A press-mounted handling robot stands on two upright steel tubes, each 76.2 mm wide and 152.4 mm deep, with centres 330 mm apart. They are welded between a foot and a top plate that are 399 mm apart. Design the piece that ties the tubes together and stiffens them against leaning sideways; the worst case is 11 kN along the row, when the robot runs into its end buffer. It also carries a rating plate on four M4 screws, 56 x 34 mm apart, centred 86 mm left of the middle and 42 mm above the foot. Bolt washers on the foot begin 20 mm behind the tubes' midline and must stay clear. The works is dry and indoors; 200 are needed a year.

The tubes leave 330 - 76.2 = 253.8 mm between them, and the plates leave 399 mm. A flat plate of exactly that size can be welded along all four edges and works in shear, which is far stiffer than a diagonal brace of the same depth.

It is laser-cut from S235, the weldable steel that suits the tubes. At 9.53 mm thick, the 11 kN gives 11,000 / (253.8 x 9.53) = 4.5 MPa, so strength doesn't decide the thickness. By shear alone the plate would lean 11,000 x 399 / (80,000 x 2,419) = 0.02 mm. The thickness also fits in front of the bolt washers and gives the M4 threads more than two diameters of depth. With its front face 8 mm behind the tubes' midline, the plate ends 2.5 mm short of the washers. A fillet weld at the rear would run under them, so the seam along the foot is laid on the front only; with a 4 mm throat it carries the 11 kN at 11,000 / (253.8 x 4) = 11 MPa.

The four holes for the rating plate go right through, so they are easily drilled and tapped. Nothing else is fixed here, and the plate has no other openings.

The model, in build123d:

```python
"""Web. x = 0 is midway between the tubes, y = 0 is the plate's front face, 8 mm behind the tubes' midline, and z = 0 is the top of the foot."""

from build123d import *

REAR = (0, 1, 0)
CUT = Mode.SUBTRACT


def square(a, b=None):
    """The corners of an a x b hole pattern about its middle."""
    return [(i * a / 2, j * (b or a) / 2) for i in (-1, 1) for j in (-1, 1)]


COLUMN_L = 76.2
COLUMN_H = 399
COLUMN_X = 165
WEB_T = 9.53
WEB_HOLES = [(-86 + x, 42 + z) for x, z in square(56, 34)]  # for the rating plate


def shape(points):
    """A flat outline through (u, v) corners; (u, v, r) is rounded."""
    face = Face(Wire.make_polygon([p[:2] for p in points]))
    if face.normal_at().Z < 0:
        face = Face(Wire.make_polygon([p[:2] for p in reversed(points)]))
    for u, v, r in (p for p in points if len(p) == 3):
        face = face.fillet_2d(r, [face.vertices().sort_by_distance((u, v, 0))[0]])
    return face


def oblong(u, v, r=0):
    return [(a, b, r) if r else (a, b) for a, b in ((u[0], v[0]), (u[1], v[0]), (u[1], v[1]), (u[0], v[1]))]


def both(size, middle=0):
    return (middle - size / 2, middle + size / 2)


def prism(plane, points, span, mode=Mode.ADD):
    """An outline on the plane, extruded from span[0] to span[1] along its normal."""
    extrude(plane.offset(span[0]) * shape(points), amount=span[1] - span[0], dir=plane.z_dir, mode=mode)


def block(x, y, z, mode=Mode.ADD, r=0):
    prism(Plane.XY, oblong(x, y, r), z, mode)


def rods(starts, way, d, length, mode=Mode.ADD):
    add([Solid.make_cylinder(d / 2, length, Plane(start, z_dir=way)) for start in starts], mode=mode)


def bores(starts, way, d, depth):
    rods(starts, way, d, depth, CUT)


with BuildPart() as web:
    block(both(2 * COLUMN_X - COLUMN_L), (0, WEB_T), (0, COLUMN_H))
    bores([(x, 0, z) for x, z in WEB_HOLES], REAR, 4, WEB_T)

result = web.part
```
